A robot's elbow needs a fixed stop on the forearm's side of the joint. The joint's reducer has a flange 238 mm across, held by twenty M8 screws on a 220 mm circle, the first at 9°. A round nose of 200 mm rises from the flange, and the link arm's face turns 26 mm above it. From that face hangs a pin with a polyurethane sleeve, 60 mm across, its centre at radius 152; the sleeve reaches down past the flange's level. Only the arm's hub, 170 mm across, and a 62 mm boss round the pin lie in that face; the rest of the arm is set back 8 mm from it. At the two ends of travel the pin's centre must be stopped at 59° and 339°, having come round through 180°. Peak torque presses it on with 26 kN. 100 a year, in plain view of the operator.

The free sector lies between 339° and 59°, so one horn can stop the pin at both ends. The sleeve takes up asin(30/152) = 11.4°, which puts the flanks at 350.4° and 47.6°: a horn 57° wide, out to radius 172.

The ring goes under the reducer's own M8 screws and needs no others. They hold 20 x 27 kN x 0.15 x 0.11 m = 8.9 kN m by friction, against 26 kN x 0.152 = 4.0. The 202 mm bore clears the nose.

At 20 mm thick, the whole flank meets the sleeve and 6 mm stay free under the link arm. The screws' heads are 8 mm high and rise 2 mm past the arm's face, but they pass between hub and boss, 6 mm under the set-back part. The horn's root, 118 x 20 mm, sees under 20 MPa. S355 plate is laser-cut. The 9 mm holes are narrow for that thickness, so they are drilled in a jig. The horn's corners have a 6 mm radius, and tumbling breaks the edges.

CAD program (FreeCAD, mm):

```python
"""A3 stop ring."""

import math
import FreeCAD as App
import Part
from FreeCAD import Vector


def polar(r, angle):
    return r * math.cos(math.radians(angle)), r * math.sin(math.radians(angle))


def ring(circle, count, start=0.0):
    return [polar(circle / 2, start + 360 * k / count) for k in range(count)]


CLEAR = 9  # ISO 273 medium
RANGES = (-120, 158)
OVERRUN = 1  # the buffers of A1, A2, A3 and A5 are met this far beyond the controller's ranges
d = 238  # case flange
nose = 200
case_holes = ring(220, 20, 9)
STOP_R = 152
STOP_T = 20
BUFFER = (60, 36, 30)
HORN_OUT = 20

first = 180 + RANGES[0] - OVERRUN
last = 180 + RANGES[1] + OVERRUN
lap = math.degrees(math.asin(BUFFER[0] / 2 / STOP_R))

# One horn fills the gap between the two stop faces
start = last + lap
sweep = first - lap + 360 - start
horn = Part.makeCylinder(STOP_R + HORN_OUT, STOP_T, Vector(0, 0, 0), Vector(0, 0, 1), sweep)
horn = horn.rotated(Vector(0, 0, 0), Vector(0, 0, 1), start)
body = Part.makeCylinder(d / 2, STOP_T).fuse(horn).removeSplitter()

# The upright edges at the root and tip of both flanks
flank_edges = [e for e in body.Edges if e.BoundBox.ZLength > STOP_T / 2]
body = body.makeFillet(6, flank_edges)

bore = Part.makeCylinder(nose / 2 + 1, STOP_T + 2, Vector(0, 0, -1))
holes = [Part.makeCylinder(CLEAR / 2, STOP_T + 2, Vector(x, y, -1)) for x, y in case_holes]

result = body.cut([bore] + holes)
Part.show(result)
```
